Indoor switchgear frames need 8,000 brackets a year. Each holds one end of a wireway cover; one piece must serve all four corners.

Lower left corner, in mm: x from the frame's side, y from its front, z from the cover's mid-height.
- Side plate: inner face x 2; front hem fills x 0–6, y 0–11.5; 1/4-inch joining screw at y 28, z −19; in left corners its weld nut sits on the bracket.
- Cover: 143 high, 1 kg, rear edges on y 14 from x 8 inward. Its 1/4-inch screw, x 22, z 0, has an 8 mm shoulder that must bottom on the bracket; a 1/4-20 weld nut on the bracket's back takes its thread.
- Base angle: front face y 16, top at z −32; 1/4-inch bolt at x 17, z −46, up to 1.2 off sideways.
- Right corners are mirrored and add a strap: No. 10 screw at x 22, z 60.
- Upper corners: no base angle; ceiling pan or strap, No. 10 screw at z −60.

A single bend joins the two faces that this bracket needs: a leg on the side plate and a front plate behind the cover. At 8,000 a year a blanking die pays, so I blank it from 2 mm DC01, bend it on a brake and paint it with the side plate.

The front plate is 143 mm high, like the cover, and starts at x 7, so the cover's side flange lands on it. The leg is only 60 high. Its lower end is at z −30, 2 mm above the base angle, while the front plate runs on down in front of that angle.

The cover screw's hole is 6.5 mm: the 6.35 thread passes and the 8 mm shoulder stops. The base bolt has a 9 mm hole, which gives 1.3 mm all round for the sideways scatter. All holes but the cover screw's are mirrored in pairs about the mid-height. Turned over, the same piece therefore fits the right side.

The model, in build123d:

```python
"""Cover bracket. Pinned to a joining hole and spot-welded to the side plate; takes the screws of the cover, the base angle and a pan or strap."""

from math import acos, tan
from build123d import *

HEIGHT = 2286
MID = HEIGHT / 2
FRONT_MID = MID - 2.5  # middle of the doors and covers, which reach from the base to the top plate's hem
SHEET = 2
PLAY = 0.5
CLEAR_10 = 5.5
CLEAR_14 = 7  # hole for 1/4-20
JAMB_Y = 14
BRACKET_REACH, BRACKET_LEG_Y, BRACKET_LEG_HEIGHT = 32, 38, 60  # its leg lies on the side plate, behind the hem and over the base angle
BRACKET_CORNER = 7  # the front plate starts so far from the frame's side, clear of the bend
SEAT_Y = JAMB_Y + SHEET  # back of the front plate, on which the base angle, pan and strap lie
JOIN_Y, JOIN_Z = 28, (53, 2190)  # these two joining screws pass through the cover brackets
EDGE_SCREW_X = 17
ANGLE_SCREW_Z = 26
BASE_HOLE = 9  # in the frames; it takes up the scatter of four sections' widths along the base angles
COVER_HEIGHT = 143
COVER_SCREW_X = 22
COVER_RISE = FRONT_MID - PLAY - COVER_HEIGHT / 2
COVER_Z = (FRONT_MID - COVER_RISE, FRONT_MID + COVER_RISE)
SHOULDER_SEAT = 6.5
LIP_SCREW_X, LIP_SCREW_RISE = 22, 60  # behind the covers


def at_x(x):
    """Sketch plane (y, z) that extrudes to the right."""
    return Plane.YZ.offset(x)


def at_y(y):
    """Sketch plane (x, z) that extrudes to the front."""
    return Plane.XZ.offset(-y)


def at_z(z):
    """Sketch plane (x, y) that extrudes upward."""
    return Plane.XY.offset(z)


def circles(plane, d, places):
    with BuildSketch(plane) as sketch:
        with Locations(*places):
            Circle(d / 2)
    return sketch.sketch


def spans(plane, *boxes, r=0):
    """Rectangles given by their edges: u0, u1, v0, v1."""
    with BuildSketch(plane) as sketch:
        for u0, u1, v0, v1 in boxes:
            size = abs(u1 - u0), abs(v1 - v0)
            with Locations(((u0 + u1) / 2, (v0 + v1) / 2)):
                RectangleRounded(*size, r) if r else Rectangle(*size)
    return sketch.sketch


def folded(plane, t, points, radii=None):
    """Section of a bent sheet whose middle runs through the points; inside radii are one thickness unless given."""
    points = [Vector(*p) for p in points]
    ways = [(b - a).normalized() for a, b in zip(points, points[1:])]
    lefts = [Vector(-way.Y, way.X) for way in ways]
    with BuildSketch(plane) as sketch:
        with BuildLine():
            for side in (-t / 2, t / 2):
                last = points[0] + lefts[0] * side
                for k, r in enumerate(radii or [t] * (len(points) - 2)):
                    half = acos(ways[k].dot(ways[k + 1])) / 2
                    setback = (r + t / 2) * tan(half)
                    start = points[k + 1] - ways[k] * setback + lefts[k] * side
                    crown = points[k + 1] + (ways[k + 1] - ways[k]).normalized() * setback * tan(half / 2)
                    if (start - last).length > 1e-6:
                        Line(last, start)
                    last = points[k + 1] + ways[k + 1] * setback + lefts[k + 1] * side
                    ThreePointArc(start, crown + (lefts[k] + lefts[k + 1]).normalized() * side, last)
                Line(last, points[-1] + lefts[-1] * side)
            for k in (0, -1):
                Line(points[k] - lefts[k] * t / 2, points[k] + lefts[k] * t / 2)
        make_face()
    return sketch.sketch


def cut(sketch, depth, taper=0):
    extrude(sketch, amount=depth, taper=taper, mode=Mode.SUBTRACT)


def doubled(middle, *places):
    """Places along an angle or bracket, mirrored about its middle so that it serves either side."""
    return [way * (place - middle) for place in places for way in (-1, 1)]


t, m = SHEET, SHEET / 2
with BuildPart() as bracket:
    angle = [(t + m, BRACKET_LEG_Y), (t + m, JAMB_Y + m), (BRACKET_REACH, JAMB_Y + m)]
    extrude(folded(at_z(0), t, angle), amount=BRACKET_LEG_HEIGHT / 2, both=True)
    extrude(spans(at_y(SEAT_Y), (BRACKET_CORNER, BRACKET_REACH, -COVER_HEIGHT / 2, COVER_HEIGHT / 2), r=t), amount=t)
    cut(circles(at_x(t), CLEAR_14, [(JOIN_Y, z) for z in doubled(COVER_Z[0], JOIN_Z[0])]), t)
    angle_screws = [(EDGE_SCREW_X, way * (ANGLE_SCREW_Z - COVER_Z[0])) for way in (-1, 1)]
    cut(circles(at_y(SEAT_Y), BASE_HOLE, angle_screws), t)
    cut(circles(at_y(SEAT_Y), SHOULDER_SEAT, [(COVER_SCREW_X, 0)]), t)
    cut(circles(at_y(SEAT_Y), CLEAR_10, [(LIP_SCREW_X, way * LIP_SCREW_RISE) for way in (-1, 1)]), t)

result = bracket.part
```
